- Removable lid over the control cabinet of an outdoor container carrier. Technicians walk on it; allow 1 kN anywhere.
- Datum: x from the vehicle's centre line, y from the edge of the nose plate.
- Neighbouring plates end at y 0 and y 1,129 mm, and at x ±752.
- It rests on girder flanges at x 500 to 800 on both sides. Between them, cross bars lie at y 12 to 112 and y 1,077 to 1,177.
- These supports are 5 mm below the neighbours' top face, and the deck must be flush. The frame is welded, so its places vary a little.
- It carries two handles at x ±605, y 682, each on two M8 bolts 132 apart in x, and a grip at x 0, y 707, on two M8 bolts 200 apart in x.
- Sheets come up to 3,000 x 1,500 mm.
- 40 a year.

The flush deck fixes the thickness at 5 mm. On an opening of 1,000 x 965 mm, S235 sheet of that thickness sags less than 5 mm under 1 kN, so it needs no ribs.

The laser cuts it to 1,496 x 1,121 mm. That leaves 4 mm to each neighbour and just fits the sheet's width.

Ten 11 mm holes take M10 screws: four over the flanges at x ±722, and three over each cross bar. The frame's threads are drilled through these holes, so welding errors don't matter.

The handles' bolts come up from below, and those at x ±539 and ±671 sit right over the flanges. A normal head would hold the lid off its seat. Their 9 mm holes are therefore countersunk to 18 mm from underneath, as a second step after the laser, and the grip's two are made alike.

The bare plate weighs 66 kg, and its handles and grip add 7 kg. That is over 36 kg each for two people at the handles, so a hoist is better.

The handles are no safe hold for a hoist. They lie 117 mm off the plate's middle, and the grip is on the same side, so a lid that hangs from the handles tips steeply and can crush a hand or strike the cabinet. The lid therefore has four 13.5 mm holes at x ±400, y 252 and 752, with M12 weld nuts underneath for eye bolts, and plugs for when these are out. With its fittings the lid's centre of mass is at about y 577, between the eye bolts, so on four legs of 1 m it hangs only about 5° off level.

CAD program (FreeCAD, mm):

```python
"""Hatch 1, the first from the near end, where it lies: y counts from the vehicle's middle, so the brief's y 0 is at -6987. The underside is at z 0."""

import FreeCAD as App
import Part
from FreeCAD import Vector

DECK_T = 5
SEAM = 4
FRAME_END = 6980
BULKHEAD_T = 10
DECK_END = FRAME_END + BULKHEAD_T / 2
HATCH_X = 750
HATCH_SEAMS = (-DECK_END, -5860, -4690, -2420, -685, 515, 3375, 5860, DECK_END)
SCREW_PITCH = 800
SCREW_YS = [SCREW_PITCH * (k + 0.5) for k in range(-9, 9)]
HATCH_SCREW_X = 722
SEAM_SCREW_XS = (-400, 0, 400)
SEAM_SCREW_Y = 30
LIFTED_HATCHES, LIFT_POINT = (1, 4, 6, 8), (400, 250)  # these hang from eye bolts, in four plugged M12 threads: x, and y from the seam
HANDLE_SCREW = 66
EYE_SCREW = 36
GRIP_SCREW = 100
FLUSH_HEAD = 18  # countersink for M8 to ISO 10642, under the hatches, which lie on the girders
HANDLES = [(s * x, y) for s in (-1, 1) for x, y in ((605, -6305), (605, -5780), (915, -1170), (915, -535), (925, 135), (580, 4090), (995, 4300))] + [(930, -3715), (620, 5655), (-895, 6600)]
BARE_BASES = [(s * x, y) for s in (-1, 1) for x, y in ((590, -5100), (615, -4600), (970, -2250))] + [(-930, -3715), (590, 2825), (-570, 3200), (-890, 5000)]
EYES = [(s * x, y) for s in (-1, 1) for x, y in ((600, -3185), (650, -20))] + [(605, 5005)]
GRIPS, DECK_CAMERA = [(0, -6280), (-390, 6810)], (935, 6190)
CLEAR = {3: 3.4, 4: 4.5, 5: 5.5, 6: 6.6, 8: 9, 10: 11, 12: 13.5, 16: 17.5, 20: 22, 24: 26}
THROUGH = 1200


def grid(xs, ys):
    return [(x, y) for x in xs for y in ys]


def block(x0, x1, y0, y1, z0, z1, r=0):
    box = Part.makeBox(x1 - x0, y1 - y0, z1 - z0, Vector(x0, y0, z0))
    if r:
        box = box.makeFillet(r, [e for e in box.Edges if e.BoundBox.ZLength > (z1 - z0) / 2])
    return box


def holes(points, d):
    """Through holes."""
    return [Part.makeCylinder(d / 2, 2 * THROUGH, Vector(x, y, -THROUGH)) for x, y in points]


def screw_ys(y0, y1, origin=0, row=SCREW_YS):
    return [y - origin for y in row if y0 < y < y1]


DECK_FITTINGS = [("Handle base", "Handle loop", 0, HANDLES, grid((-HANDLE_SCREW, HANDLE_SCREW), [0])), ("Handle base", None, 0, BARE_BASES, grid((-HANDLE_SCREW, HANDLE_SCREW), [0])),
                 ("Eye base", "Handle loop", 90, EYES, grid((-EYE_SCREW, EYE_SCREW), [0])), ("Grip plate", "Grip loop", 0, GRIPS, grid((-GRIP_SCREW, GRIP_SCREW), [0])),
                 ("Camera plate", None, 0, [DECK_CAMERA], grid((-GRIP_SCREW, GRIP_SCREW), [0]))]


def within(points, xs, ys):
    return [(x, y) for x, y in points if min(xs) < x < max(xs) and ys[0] < y < ys[1]]


def fitting_bolts(xs, ys):
    return [(x + u, y + v) for *_, spots, bolts in DECK_FITTINGS for x, y in within(spots, xs, ys) for u, v in bolts]


def seam_screws(n, xs):
    return grid(xs, (HATCH_SEAMS[n - 1] + SEAM_SCREW_Y, HATCH_SEAMS[n] - SEAM_SCREW_Y))


def hatch_screws(n):
    """The screws along the girders, and in the middle of each seam."""
    return grid((-HATCH_SCREW_X, HATCH_SCREW_X), screw_ys(*HATCH_SEAMS[n - 1:n + 1])) + seam_screws(n, SEAM_SCREW_XS[1:2])


def lift_points(n):
    y0, y1 = HATCH_SEAMS[n - 1:n + 1]
    return grid((-LIFT_POINT[0], LIFT_POINT[0]), (y0 + LIFT_POINT[1], y1 - 1.5 * LIFT_POINT[1])) * (n in LIFTED_HATCHES)


n = 1

y0, y1 = HATCH_SEAMS[n - 1:n + 1]
part = block(SEAM / 2 - HATCH_X, HATCH_X - SEAM / 2, y0 + SEAM / 2, y1 - SEAM / 2, 0, DECK_T, 6)
bolts = fitting_bolts((-HATCH_X, HATCH_X), (y0, y1))
part = part.cut(holes(hatch_screws(n) + seam_screws(n, SEAM_SCREW_XS[::2]), CLEAR[10])
                + holes(lift_points(n), CLEAR[12])
                + holes(bolts, CLEAR[8]))

# 90 degree countersinks, from the underside
sink = (FLUSH_HEAD - CLEAR[8]) / 2
part = part.cut([Part.makeCone(FLUSH_HEAD / 2, CLEAR[8] / 2, sink, Vector(x, y, 0)) for x, y in bolts])

result = part
Part.show(result)
```
